- Holds a nut on top of a drone's boom tube. A screw from the wing above pulls on that nut to hang the boom.
- Datum: where the nut's axis crosses the tube's axis; y along the tube, z up, in mm.
- Tube: carbon, 20 × 20 outside with 1 mm walls. It must not be drilled here, since its bending is highest at this place.
- Nut: M5, with a flange 17 across and 2 thick that lies on the tube's top face, and a 9.9 shank that stands up to z = 33.
- Above the nut: a sleeve in the wing, with its foot at z = 33. The screw's head sits in this sleeve and draws the shank's top against its foot, so the preload stays between sleeve and nut and does not load the nut's holder.
- The wing's underside comes as low as z = 15.
- Pull on the nut: up to 130 N, when one of the boom's two rotors runs at full thrust and the other stands still.
- Quantity: 600 a year.

The tube may not be drilled, so the nut is held by a ring round it. The ring is 26 mm long with a square tunnel of 20.3 mm, which leaves 0.15 mm for glue on each face, and 1.6 mm side walls.

Over the nut's flange lies a roof 2.45 mm thick with a 10.1 mm hole for the shank. A pull of 130 N shears π × 17 × 2.45 = 131 mm² of it, about 1 MPa. The roof's top is at z = 14.5, just clear of the wing at its lowest.

The flange cannot pass the shank's hole, so the nut has to come from inside. A 17.4 mm hole through the floor lets it in from below before the ring slides on the tube. After that the tube itself keeps it from dropping out. Flange and shank are round, so the nut is potted in the ring with adhesive, which keeps it from turning with the screw. The thread must stay clean.

Tunnel, floor hole and trapped seat would need cores in a mould. Sintered PA12 makes them directly.

CAD program (CadQuery, mm):

```python
"""Collar."""

import cadquery as cq

BOND = 0.15  # glue line between the tube and the ring, on each face
SPINE = 20
NUT_FLANGE = (17, 2)
NUT_D = 9.9
COLLAR_L, COLLAR_WALL, COLLAR_ROOF = 26, 1.6, 2.5
COLLAR_W = SPINE + 2 * (BOND + COLLAR_WALL)


def bar(d, z0, z1):
    """A cylinder along z."""
    return cq.Workplane("XY", origin=(0, 0, z0)).circle(d / 2).extrude(z1 - z0)


# Bonded round the boom's tube (SPINE). A drilled gauge holds a boom's two collars 182 apart meanwhile. The roof traps a nut, which goes in through the floor
roof = SPINE / 2 + NUT_FLANGE[1] + COLLAR_ROOF
ring = (
    cq.Workplane("XY", origin=(0, 0, -COLLAR_W / 2))
    .rect(COLLAR_W, COLLAR_L)
    .extrude(roof + COLLAR_W / 2)
    .cut(cq.Workplane("XY").box(SPINE + 2 * BOND, COLLAR_L, SPINE + 2 * BOND))
    .cut(bar(NUT_FLANGE[0] + 0.4, -SPINE, roof - COLLAR_ROOF + 0.05))
    .cut(bar(NUT_D + 0.2, 0, roof))
)

result = ring
```
